Design the output of a small servo: it takes the last gear's torque and turns the arm. Zero height is the underside of its teeth.

1. Driving pinion: 9 teeth, module 0.25, 20 degrees, shift +0.5, 5.3 mm away, full teeth up to 3.60 mm. A wheel turns below, top at -0.4 mm.
2. Upper bearing: brass bush, bore 4.7 mm, from 4.6 to 5.6 mm; it also limits upward float.
3. Below: an acetal insert, 3.27 mm round with a flat 1.34 mm from the axis, 3.8 mm long when pressed in, is to stand out by 0.05 mm. The stub of its gate is opposite the flat. It turns with the potentiometer's shaft, and at mid-travel its flat faces the pinion.
4. Arm: 40-tooth spline, module 0.1, 30 degrees, from 6.9 to 9.3 mm, with an M2 screw reaching 3.0 mm in.
5. Housing stops at ±98 degrees from the side away from the pinion: flat faces outward from radius 2.85 mm, heights 2.9 to 4.6 mm. Room radius 4.56 mm.
6. 0.26 N m at stall; 17 N sideways at 9.6 mm.
7. 100,000 a year.

Gear, stop, bearing and spline share one axis and one torque, so I make them one piece. Metal injection moulding in 42CrMo4 forms the teeth, the spline, the stop and the insert's pocket together. The lathe then cuts journal, thrust face and M2 thread in one holding, and the journal is ground after hardening.

The wheel has 33 teeth over 2.7 mm. They are thinned by only 0.025 mm, including room for the nickel plating, to keep play at the arm low.

The stop is a flat lug, 1.2 mm wide, from the hub out to 4.4 mm. It meets the housing over 2.5 mm², so the 72 N of a hard stall presses at 29 MPa, which a plastic face can bear. A round pin would touch along a line.

The journal is 4.67 mm for a running fit in the bush. The pocket is 3.2 mm, tight on the insert, with a notch for its gate. About 0.8 mm of steel remains between the pocket and the point of the tapping drill.

CAD program (FreeCAD, mm):

```python
"""Output gear."""

from math import acos, cos, pi, radians, sin, tan
import FreeCAD as App
import Part
from FreeCAD import Vector

NICKEL = 0.005  # on the output gear, whose teeth and journal leave room for it
OUTPUT_WHEEL = (0.25, 33, -0.3, 0.015 + 2 * NICKEL)
PRESSURE_ANGLE, TIP_CUT = 20, 0.07  # the pinions' tips are so many modules shorter, for a land of 0.28 modules or more
PLAY, GEAR_GAP = 0.05, 0.4  # each stack floats by 3 x PLAY; with their tilt and the cover's tolerance, two wheels come 0.36 closer at most
FIRST_B, SECOND_B, THIRD_B, OUTPUT_B = 0.6, 0.7, 1.2, 2.7  # face widths
RUNNING_FIT = 0.02
LEAD_R = 0.15
DECK_Z = 15.4
DECK_T = 1.2
DECK_TOP = DECK_Z + DECK_T
PIN_BOSS_Z = DECK_TOP + 0.15
FIRST_Z = PIN_BOSS_Z + PLAY
SECOND_Z = FIRST_Z + FIRST_B + GEAR_GAP
THIRD_Z = SECOND_Z + SECOND_B + GEAR_GAP
OUTPUT_Z = THIRD_Z + THIRD_B + GEAR_GAP
INSERT_Z = OUTPUT_Z - PLAY
HUB_D, HUB_H = 5.4, 1.85
HUB_Z = OUTPUT_Z + OUTPUT_B + HUB_H
BUSH_BORE, COLLAR_Z, COLLAR_CHAMFER = 4.7, 27.0, 0.25
JOURNAL_D = BUSH_BORE - RUNNING_FIT - 2 * NICKEL
SPLINE, SPLINE_ANGLE = (0.1, 40, 0, 0), 30  # 40-tooth servo spline, 4.2 across
NECK_D, SPLINE_Z, SPLINE_TOP, SPLINE_CHAMFER = 3.7, 27.4, 29.8, 0.2
THREAD_D, THREAD_PITCH, THREAD_DEPTH, TAP_DRILL_DEPTH = 2.0, 0.4, 3.7, 4.3  # M2, depths
INSERT_D = 3.2
INSERT_FLAT = 1.3
INSERT_L = 3.8
GATE_ROOM_D, GATE_ROOM_H = 1.4, 0.8  # a notch in the pocket's mouth takes the stub of the insert's gate
STOP_W, STOP_REACH, STOP_TOP = 1.2, 4.4, HUB_Z - PLAY  # 2.5 mm2 of flat face take the 72 N of the hardest stall
DRILL_CONE = tan(radians(90 - 118 / 2))


def tip_d(gear):
    module, teeth, shift, _ = gear
    return module * (teeth + 2 + 2 * shift - 2 * TIP_CUT * (teeth < 17))


def toothed(gear, angle=PRESSURE_ANGLE):
    """The outline of an involute gear, with a tooth on +x."""
    module, teeth, shift, thinning = gear
    tip, alpha = tip_d(gear) / 2, radians(angle)
    root, base = module * (teeth / 2 + shift - 1.25), module * teeth / 2 * cos(alpha)
    thickness = module * (pi / 2 + 2 * shift * tan(alpha)) - thinning
    foot = max(root, base)
    middle = (foot + tip) / 2

    def flank(r, tooth, side):
        roll = acos(min(base / r, 1))
        turn = 2 * pi * tooth / teeth + side * (thickness / (module * teeth) + tan(alpha) - alpha - tan(roll) + roll)
        return Vector(r * cos(turn), r * sin(turn), 0)

    edges = []
    for k in range(teeth):
        if root < base:
            edges.append(Part.LineSegment(flank(root, k, -1), flank(foot, k, -1)).toShape())
        edges.append(Part.Arc(flank(foot, k, -1), flank(middle, k, -1), flank(tip, k, -1)).toShape())
        edges.append(Part.Arc(flank(tip, k, -1), flank(tip, k, 0), flank(tip, k, 1)).toShape())
        edges.append(Part.Arc(flank(tip, k, 1), flank(middle, k, 1), flank(foot, k, 1)).toShape())
        if root < base:
            edges.append(Part.LineSegment(flank(foot, k, 1), flank(root, k, 1)).toShape())
        edges.append(Part.Arc(flank(root, k, 1), flank(root, k + 0.5, 0), flank(root, k + 1, -1)).toShape())
    return Part.Face(Part.Wire(edges))


def drilled(d, depth):
    """A blind hole down from z = 0, with the drill's point."""
    point = d / 2 * DRILL_CONE
    hole = Part.makeCylinder(d / 2, depth, Vector(0, 0, -depth))
    return hole.fuse(Part.makeCone(0, d / 2, point, Vector(0, 0, -depth - point)))


def flatted(d, flat, height):
    """A round bar with a flat toward -x, so far from its centre."""
    return Part.makeCylinder(d / 2, height).common(Part.makeBox(d, 2 * d, height, Vector(-flat, -d, 0)))


top, foot, r = SPLINE_TOP - OUTPUT_Z, SPLINE_Z - OUTPUT_Z, tip_d(SPLINE) / 2
hub_top, collar = HUB_Z - OUTPUT_Z, COLLAR_Z - OUTPUT_Z

teeth = toothed(OUTPUT_WHEEL).extrude(Vector(0, 0, OUTPUT_B))

# Hub, journal and neck
hub = Part.makeCylinder(HUB_D / 2, hub_top - OUTPUT_B, Vector(0, 0, OUTPUT_B))
journal = Part.makeCylinder(JOURNAL_D / 2, collar - COLLAR_CHAMFER - hub_top, Vector(0, 0, hub_top))
journal_end = Part.makeCone(JOURNAL_D / 2, JOURNAL_D / 2 - COLLAR_CHAMFER, COLLAR_CHAMFER, Vector(0, 0, collar - COLLAR_CHAMFER))
neck = Part.makeCylinder(NECK_D / 2, foot - collar, Vector(0, 0, collar))

# Spline, with its tips chamfered at the top
ribs = toothed(SPLINE, SPLINE_ANGLE).extrude(Vector(0, 0, top - foot))
ribs.translate(Vector(0, 0, foot))
crown = Part.makeCone(r - SPLINE_CHAMFER + top - foot, r - SPLINE_CHAMFER, top - foot, Vector(0, 0, foot))
spline = ribs.common(crown)

# Stop
stop_h = STOP_TOP - OUTPUT_Z - OUTPUT_B
stop = Part.makeBox(2 * STOP_REACH, STOP_W, stop_h, Vector(0, -STOP_W / 2, OUTPUT_B))
stop = stop.common(Part.makeCylinder(STOP_REACH, stop_h, Vector(0, 0, OUTPUT_B)))

output = teeth.multiFuse([hub, journal, journal_end, neck, spline, stop]).removeSplitter()

# M2 for the horn screw
output = output.cut(Part.makeCylinder(THREAD_D / 2, THREAD_DEPTH, Vector(0, 0, top - THREAD_DEPTH)))
tap_drill = drilled(THREAD_D - THREAD_PITCH, TAP_DRILL_DEPTH)
output = output.cut(tap_drill.translated(Vector(0, 0, top)))

# Flatted pocket for the insert
output = output.cut(flatted(INSERT_D, INSERT_FLAT, INSERT_Z + INSERT_L - OUTPUT_Z))
output = output.cut(Part.makeCone(INSERT_D / 2 + LEAD_R, INSERT_FLAT - LEAD_R, 4 * LEAD_R))
output = output.cut(Part.makeCylinder(GATE_ROOM_D / 2, GATE_ROOM_H, Vector(INSERT_D / 2, 0, 0)))

result = output.removeSplitter()
Part.show(result)
```
